Inside a pipe saw, a chip chamber of thin sheet is drawn up against the housing's front plate by screws from outside. Near the pipe, those screws need threads. Positions are from the pipe's axis and the plate's inner face.

- Front plate: 10 mm thick, countersunk for M5 screws. Six lie on a 420 mm circle, the first level with the axis, and one lies 187 mm straight below it.
- Chamber's front wall: 1.5 mm steel sheet against the plate, with a round opening of 450 mm. The part joins it there.
- Bosses on the plate, 7 mm high, reach out to a radius of 175 mm.
- A belt guard on the turning head passes 17 mm from the plate and needs 10 mm of clearance.
- The chamber weighs under 20 kg; other screws share it.
- Yearly need: 60.

The chamber's 1.5 mm wall would hold an M5 screw by less than two turns. Seven loose weld nuts would each have to be placed, so I put all seven threads in one ring.

It is 6 mm thick. A 16 mm countersunk screw passes the 10 mm plate and fills the ring's whole thread, 6 / 0.8 = 7.5 turns, without sticking out. Toward the turning head, 17 − 6 = 11 mm stays free, just over the 10 asked.

The outside is 450 mm, so the ring sits in the wall's round opening, flush against the front plate, and is welded along that edge. The bore is 356 mm: its radius of 178 mm clears the bosses by 3 mm.

S235 plate welds well to the sheet. The laser cuts the outline, and the holes are then drilled and tapped.

The part in CadQuery (millimetres):

```python
"""Nut ring."""

from math import cos, radians, sin
import cadquery as cq

RING_SCREW_D = 420
RING_SCREW_V = -187
NUT_RING_D = 450
NUT_RING_BORE = 356
NUT_RING_T = 6


def polar(r, angle, about=(0, 0)):
    return about[0] + r * cos(radians(angle)), about[1] + r * sin(radians(angle))


def circle_of(d, n, start=0, about=(0, 0)):
    return [polar(d / 2, start + 360 * k / n, about) for k in range(n)]


RING_SCREWS = circle_of(RING_SCREW_D, 6) + [(0, RING_SCREW_V)]

result = (
    cq.Workplane("XY")
    .circle(NUT_RING_D / 2)
    .circle(NUT_RING_BORE / 2)
    .pushPoints(RING_SCREWS)
    .circle(5 / 2)
    .extrude(-NUT_RING_T)
)
```
